A drop-down door on a server case needs something to shut against and something for its lock to catch behind. Heights are from the case's underside, depths from the front face of the rack ears: the top rail's flat underside is at height 174.8 and runs back to the front wall at depth 25, with a 1.2 inside radius in that corner. The shut door's top flange, 1 thick, ends at depth 11 and height 165 to 166. The lock's cam, 12 wide, turns up on the centre line with its front face at depth 13 and its tip at height 168; a pull on the locked door puts about 50 N on the catch. The yearly need is 3,000.

One strip can do both jobs if it hangs between the door's flange and the cam. I use 1.2 mm galvanised steel, laser-cut and bent once, spot-welded under the rail and coated with the wall.

The hanging leg has its front face at 11, where the door lands, and its rear face at 12.2, which leaves the cam 0.8 to turn in. It reaches down to 162.5, so the cam overlaps it by 5.5 and the door's flange lies well inside its height. The strip is 102 wide and gives the flange a long landing.

The cam pushes at most 11.1 below the bend. If the load spreads at 45 degrees to about 34 of width, 50 × 11.1 / (34 × 1.2² / 6) = 68 MPa, which is low for this steel. The upper leg stops 1.6 short of the wall, clear of the corner radius.

The model, in CadQuery:

```python
"""Keeper. Spot-welded under the top rail: the door shuts on its front, the cam turns in behind it."""

import cadquery as cq

H = 176
T = 1.2                                   # shell sheet; every inside radius is one thickness
WALL = 25                                 # front face of the front wall
DECK = H - T                              # underside of the top rail
DOOR_DEEP = 11
KEEPER_W, KEEPER_H = 102, 13.5

keeper = (
    cq.Workplane("YZ")
    .workplane(offset=-KEEPER_W / 2)
    .polyline([
        (WALL - 1.6, DECK),
        (DOOR_DEEP, DECK),
        (DOOR_DEEP, H - KEEPER_H),
        (DOOR_DEEP + T, H - KEEPER_H),
        (DOOR_DEEP + T, DECK - T),
        (WALL - 1.6, DECK - T),
    ])
    .close()
    .extrude(KEEPER_W)
    .edges(cq.selectors.NearestToPointSelector((0, DOOR_DEEP, DECK)))
    .fillet(2 * T)
    .edges(cq.selectors.NearestToPointSelector((0, DOOR_DEEP + T, DECK - T)))
    .fillet(T)
)

result = keeper
```
